- Keeps water and coolant out of a robot's base at the service opening in its underside. IP67, 5 to 40 °C.
- Datum: the base's upright axis, x to the front, in the plane of the casting's face.
- Opening: an arc of R77 round the datum, joined by tangents to two R10 corners centred at (−74, ±37.5).
- Lid: flat, reaching 11 mm past the opening all round. Its screws hold it 1.0 mm off the casting.
- Seven lid screws with 5 mm shoulders, at (83, 0), (41.8, ±71.7), (−40.3, ±72.6) and (−90, ±25). Their threads seal themselves.
- The lid comes off now and then for service, and the seal should stay on the casting.
- 500 a year.

The gap is fixed at 1.0 mm, so the seal needs a soft material that fills it without bending the lid. I take self-adhesive closed-cell foam, 1.5 mm thick, which is squeezed by a third. The adhesive holds it on the casting when the lid comes off. At 500 a year a laser cuts it from sheet without a die.

The outer edge follows the lid, 11 mm outside the opening. The inner edge stands 1 mm into the opening, so the casting's face is covered right to its edge.

The seal has to run unbroken inside the screws. Each screw therefore gets a 5.2 mm wide slot that is open to the outside. The screws lie 6 mm from the opening, so 6 − 2.6 = 3.4 mm of squeezed foam is left at the narrowest places.

The model, in build123d:

```python
"""Hatch gasket. z = 0 is the casting's face, and z points down, away from it."""

import math
from typing import NamedTuple
from build123d import *

FOAM, FOAM_GAP = 1.5, 1  # self-adhesive closed-cell foam under the lid, and the gap that the shouldered screws keep for it
FOAM_BAND = 3.8
PITCH = {3: 0.5, 4: 0.7, 5: 0.8, 6: 1, 8: 1.25}
CLEAR = {3: 3.4, 4: 4.5, 5: 5.5, 6: 6.6, 8: 9, 10: 11}
SHOULDERED = "shouldered"  # a screw with a plain shoulder, 1 mm thicker than its thread and as long as its grip
CUT = Mode.SUBTRACT
FLIP = Rot(180, 0, 0)


def polar(radius, degrees, centre=(0, 0)):
    return centre[0] + radius * math.cos(math.radians(degrees)), centre[1] + radius * math.sin(math.radians(degrees))


def arcs(circles, inset=0):
    """An outline is a band drawn anticlockwise round circles (x, y, r), hollow where r is negative: its arcs as centre, radius, start, sweep."""
    normals = [math.degrees(math.atan2(b[1] - a[1], b[0] - a[0]) - math.acos((a[2] - b[2]) / math.dist(a[:2], b[:2])))
               for a, b in zip(circles, circles[1:] + circles[:1])]
    found = []
    for (x, y, r), start, end in zip(circles, normals[-1:] + normals, normals):
        sweep = (end - start) % 360 if r > 0 else -((start - end) % 360)
        radius = max(r - inset, 1) if r > 0 else r - inset
        shift = (r - inset - radius) / math.cos(math.radians(sweep / 2))
        found.append((polar(shift, start + sweep / 2, (x, y)), radius, start, sweep))
    return found


def outline(circles, inset=0):
    bows = [[polar(r, start + sweep * part, centre) for part in (0, 0.5, 1)] for centre, r, start, sweep in arcs(circles, inset)]
    return Wire([edge for a, b in zip(bows, bows[1:] + bows[:1]) for edge in (Edge.make_three_point_arc(*a), Edge.make_line(a[2], b[0]))])


def on_rim(circles, inset, spots):
    """The points of an inset outline that lie nearest to the spots."""
    rim = outline(circles, inset)
    return [(round(p.X, 1), round(p.Y, 1)) for p in (rim.closest_points(Vertex(*spot, 0))[0] for spot in spots)]


def prism(place, circles, low, high, inset=0):
    return Solid.extrude(Face(outline(circles, inset)), (0, 0, high - low)).moved(place * Pos(0, 0, low))


def turned(profile, place=Location()):
    """A solid of revolution from (radius, z) points."""
    return Solid.revolve(Face(Wire.make_polygon([(r, 0, z) for r, z in profile])), 360, Axis.Z).moved(place)


def rod(place, diameter, low, high, taper=0):
    return turned([(0, low), (diameter / 2, low), (diameter / 2 - taper * (high - low), high), (0, high)], place)


class Bolts(NamedTuple):
    """Screws in a pattern; place lies on the joint face and looks toward the heads."""
    place: Location
    points: list
    m: int
    length: float
    grip: float
    through: float = 0  # wall of a thread that runs right through
    kind: str = "ISO4762"
    washer: float = 0  # its share of the grip

    @property
    def hole(self):
        return CLEAR[self.m + (self.kind == SHOULDERED)]

    @property
    def thread(self):
        return math.ceil(self.through + 2 * PITCH[self.m] if self.through else self.length - self.grip + 1.5 * PITCH[self.m])

    @property
    def drilled(self):
        return self.thread + math.ceil(2 * PITCH[self.m])

    def spots(self, z=0):
        return [self.place * Pos(x, y, z) for x, y in self.points]

    def heads(self, link=Location()):
        return [link * spot for spot in self.spots(self.grip)]

    def seats(self, link=Location()):
        return [link * spot for spot in self.spots(self.grip - self.washer)]

    def moved(self, place):
        return self._replace(place=place * self.place)

    def tapped(self):
        r, core = self.m / 2, (self.m - PITCH[self.m]) / 2
        profile = [(0, 0.5), (r, 0.5), (r, -self.thread), (core, -self.thread), (core, -self.drilled), (0, -self.drilled - 0.36 * core)]
        return [turned(profile, spot) for spot in self.spots()]

    def clear(self):
        return [rod(spot, self.hole, -1, self.grip + 1) for spot in self.spots()]

    def threads(self):
        return [{"male": False, "d": self.m, "pitch": PITCH[self.m], "from": list(a.position), "to": list(b.position)}
                for a, b in zip(self.spots(), self.spots(-self.through or -self.thread))]


FOOT_RELIEF = 5
HATCH, LID_RIM = [(0, 0, 77), (-74, 37.5, 10), (-74, -37.5, 10)], 11  # the opening, and how far a lid reaches past it
HATCH_BOLTS = Bolts(Pos(0, 0, FOOT_RELIEF) * FLIP, on_rim(HATCH, -6, [(84, 0), (42, 72), (42, -72), (-40, 72), (-40, -72), (-90, 25), (-90, -25)]),
                    4, 8.5, FOAM_GAP + 1.5, 7, SHOULDERED)
circles = HATCH
outer = -LID_RIM
inner = 1
bolts = HATCH_BOLTS

r = bolts.m / 2 + 0.6
with BuildPart() as sheet:
    add(prism(Location(), circles, 0, FOAM, outer))
    add(prism(Location(), circles, 0, FOAM, inner).cut(*(rod(Pos(screw), 2 * (r + FOAM_BAND), 0, FOAM) for screw in bolts.points)), mode=CUT)
    for screw, outside in zip(bolts.points, on_rim(circles, outer - 3, bolts.points)):
        add(prism(Location(), [(*screw, r), (*outside, r)], 0, FOAM), mode=CUT)

result = sheet.part
```
